Half of a double-sided support rail for indoor cable trays and pipes. Datum: centre plane x = 0, mid-length y = 0, back face z = 0.

- Length: y = −300 to +300; ends interchangeable.
- Back: lies on the back of a second, equal section and is joined to it permanently. The joint needs flat contact to x = ±14 and at least 20 mm of solid metal between rod openings.
- Rods: M12 along z, at x = 0, y = ±25, ±75 and so on to ±275, each with 5 mm of adjustment either way along y.
- Front: an open mouth for 35 x 20 mm strut nuts, 22.0 to 22.6 mm wide. Lips turn back 6.5 to 7.5 mm from their crowns. Outside width 40.9 to 41.7 mm.
- Room: z = 50 at most.
- Loads: the joined pair hangs at y = ±275 and bends under 1190 N·m, from 8 kN spread along its length and 5 kN at mid-span together. One nut pulls 2.5 kN on each lip edge, over 20 mm.
- The bare surface must conduct for earthing.
- 200,000 a year.

The section is constant and 200,000 a year are needed, so I roll form it from galvanised DX51D coil. The zinc protects it indoors and conducts.

The nut sets the wall. At 41 mm wide, 2.5 mm walls leave 36 mm for a 35 mm nut; 3 mm walls would leave no clearance. Depth comes from bending: 41 mm gives the pair a modulus of 8.5 cm³ and 140 MPa, while 21 mm would give about 430 MPa, past the 220 MPa yield that I ask for in the coil order.

Each lip is a half round ending in a short leg, its edge 7.1 mm below the crown, with a 22.3 mm mouth between. At 2.5 kN a side the lip may yield locally, so it needs a load test.

Slots of 14 x 27 mm give an M12 rod 7.5 mm either way. At 50 mm pitch they leave 23 mm of solid web between them, and both ends match. They are punched in the flat, 9 mm clear of the bends. Inside corners of 2 mm radius leave the back flat to x = ±16.

The part in build123d (millimetres):

```python
"""Channel. Along y, mouth up, with the back of the web on z = 0."""

from build123d import *

LENGTH = 600
WIDTH = 41
DEPTH = 41
WALL = 2.5
MOUTH = 22.3
LIP_RETURN = 7.1  # 9/32 inch, from the crown to the edge that the nut bites
CORNER_R = 2  # inside, between web and wall
LIP_WIDTH = (WIDTH - MOUTH) / 2
LIP_R = LIP_WIDTH / 2 - WALL  # inside; each lip is a half round
SLOT_WIDTH = 14
SLOT_LENGTH = 27
SLOT_PITCH = 50
SLOT_COUNT = LENGTH // SLOT_PITCH  # one centred row

with BuildPart() as channel:
    with BuildSketch(Plane.XZ) as section:
        # Web and walls
        wall_top = DEPTH - LIP_WIDTH / 2
        upward = (Align.CENTER, Align.MIN)
        Rectangle(WIDTH, wall_top, align=upward)
        fillet(section.vertices().group_by(Axis.Y)[0], CORNER_R + WALL)
        with Locations((0, WALL)):
            RectangleRounded(WIDTH - 2 * WALL, DEPTH, CORNER_R, align=upward, mode=Mode.SUBTRACT)

        # Lips, curled inward and back toward the web
        side, mouth, lip_edge = WIDTH / 2, MOUTH / 2, DEPTH - LIP_RETURN
        with BuildLine():
            crown = RadiusArc((mouth, wall_top), (side, wall_top), LIP_R + WALL)
            hollow = RadiusArc((mouth + WALL, wall_top), (side - WALL, wall_top), LIP_R)
            Line(crown @ 1, hollow @ 1)
            Polyline(crown @ 0, (mouth, lip_edge), (mouth + WALL, lip_edge), hollow @ 0)
        make_face()
        mirror(about=Plane.YZ)
    extrude(amount=LENGTH / 2, both=True)

    # Slots through the web
    with BuildSketch():
        with GridLocations(0, SLOT_PITCH, 1, SLOT_COUNT):
            SlotOverall(SLOT_LENGTH, SLOT_WIDTH, rotation=90)
    extrude(amount=WALL, mode=Mode.SUBTRACT)

result = channel.part
```
